A vacuum pump sucks its sealing oil from a bath through two separate galleries. After a stop it may go on sucking, and the bath must not sink out of sight. Design the intake that both galleries draw from, each through its own screen.

It mounts in the bath on a pad that leans back 14° from upright. From the pad's datum, u runs sideways, v up the pad and w out of it. The gallery mouths are 4 mm holes at u ±16, v 17.6, each with an O-ring in the pad. There are M6 threads at (0, 14) and (0, 35). Valves begin at u -39 and 38.

At w 15 the oil stands at v 64, and the sight glass shows nothing below v 37. The screens are bought thimbles, 16 in diameter and 28 long, with a 20 mm press collar and a 23 mm rim. The oil reaches 80 °C. 500 a year.

Oil can only be drawn down to the lip it flows over, so the lips decide how far the bath can sink. I put them at v 43: about 20 mm under the normal surface, and still within the sight glass.

The intake is one block, 60 × 37 × 30, with two upright wells 20 mm in diameter and 32 deep. A 4 mm hole leads from each well straight into its gallery mouth, where the pad's O-ring seals against the block's flat back. Each screen presses into a well by its collar. It leaves 2 mm of room all round and 4 mm below, so oil can leave it on every side.

Two screws run between the wells, next to the joints they hold shut.

The block is milled from continuously cast iron bar, and the wells are reamed for the collars.

The model, in build123d:

```python
"""Oil well. A block with an upright well for each stage; z = 0 lies on the valve pad"""

from math import cos, radians, sin
from build123d import *

AXIS_Z = 280
WELL_L = 60
WELL_T = 30
WELL_LOW = 6
WELL_TOP = 43
WELL_D, WELL_DEPTH, WELLS_AT, WELL_SCREWS = 20, 32, (-16, 16), [(0, 14), (0, 35)]  # the first well serves the low stage
WELL_FEED_DEPTH = 9  # of the drillings that join a well to its gallery
RETURN_ANGLE = 115
SLOPE, COVER_Y, COVER_Z = 14, -225, 355.5
SEAT_DEPTH, PORT_DROP = 88, 34
OIL_ANGLE = 165
GALLERY_R = {OIL_ANGLE: 141, RETURN_ANGLE: 149}  # the galleries' distances from the axis of the pump's bore
OIL_TIP_D = 4
CLEARANCE = {5: 5.5, 6: 6.6, 8: 9, 10: 11}
CUT = Mode.SUBTRACT


def polar(r, angle, centre=(0, 0)):
    return centre[0] + r * cos(radians(angle)), centre[1] + r * sin(radians(angle))


def across(x, y, z, turn=0):
    """A plane square to the shafts."""
    return Plane((x, y, z), x_dir=(0, *polar(1, turn)), z_dir=(1, 0, 0))


def facing(x, y, z, rise=0):
    """A plane that looks out of the valve side, and upward by the angle rise."""
    return Plane((x, y, z), x_dir=(1, 0, 0), z_dir=(0, *polar(1, 180 - rise)))


BORE = across(0, 0, AXIS_Z)
VALVE_COVER = facing(0, COVER_Y, COVER_Z, SLOPE)
VALVE_PAD = Plane(VALVE_COVER.location * Pos(0, -PORT_DROP, -SEAT_DEPTH))
GALLERIES = {angle: polar(r, angle) for angle, r in GALLERY_R.items()}
OIL_FEED = GALLERIES[OIL_ANGLE]
FEED_UP = VALVE_PAD.to_local_coords(BORE.from_local_coords((*OIL_FEED, 0))).Y
WELL_MOUTH = Plane((0, WELL_TOP, WELL_T / 2), x_dir=(1, 0, 0), z_dir=(0, 1, 0))
WELLS, WELL_FEEDS = [(x, 0) for x in WELLS_AT], [(x, FEED_UP) for x in WELLS_AT]


def outline(corners):
    """A polygon; a third number rounds its corner."""
    clockwise = sum(a[0] * b[1] - a[1] * b[0] for a, b in zip(corners, corners[1:] + corners[:1])) < 0
    with BuildSketch() as sketch:
        Polygon(*[c[:2] for c in (corners[::-1] if clockwise else corners)], align=None)
        for corner in corners:
            if len(corner) == 3:
                fillet(sketch.vertices().sort_by_distance((*corner[:2], 0))[0], corner[2])
    return sketch.sketch


def oblong(u0, u1, v0, v1, r=0):
    return outline([(u, v, r) if r else (u, v) for u, v in ((u0, v0), (u1, v0), (u1, v1), (u0, v1))])


def prism(shape, z0, z1, on=Plane.XY, mode=Mode.ADD, taper=0):
    extrude(on.offset(z0) * shape, abs(z1 - z0), dir=on.z_dir * (1 if z1 > z0 else -1), taper=taper, mode=mode)


def rod(d, z0, z1, at=((0, 0),), on=Plane.XY, mode=Mode.ADD):
    with BuildSketch() as sketch:
        with Locations(*at):
            Circle(d / 2)
    prism(sketch.sketch, z0, z1, on, mode)


def drill(d, z0, z1, at=((0, 0),), on=Plane.XY):
    rod(d, z0, z1, at, on, CUT)


with BuildPart() as block:
    prism(oblong(-WELL_L / 2, WELL_L / 2, WELL_LOW, WELL_TOP, 2), 0, WELL_T)
    drill(WELL_D, -WELL_DEPTH, 0, WELLS, WELL_MOUTH)
    drill(OIL_TIP_D, 0, WELL_FEED_DEPTH, WELL_FEEDS)
    drill(CLEARANCE[6], 0, WELL_T, WELL_SCREWS)

result = block.part
```
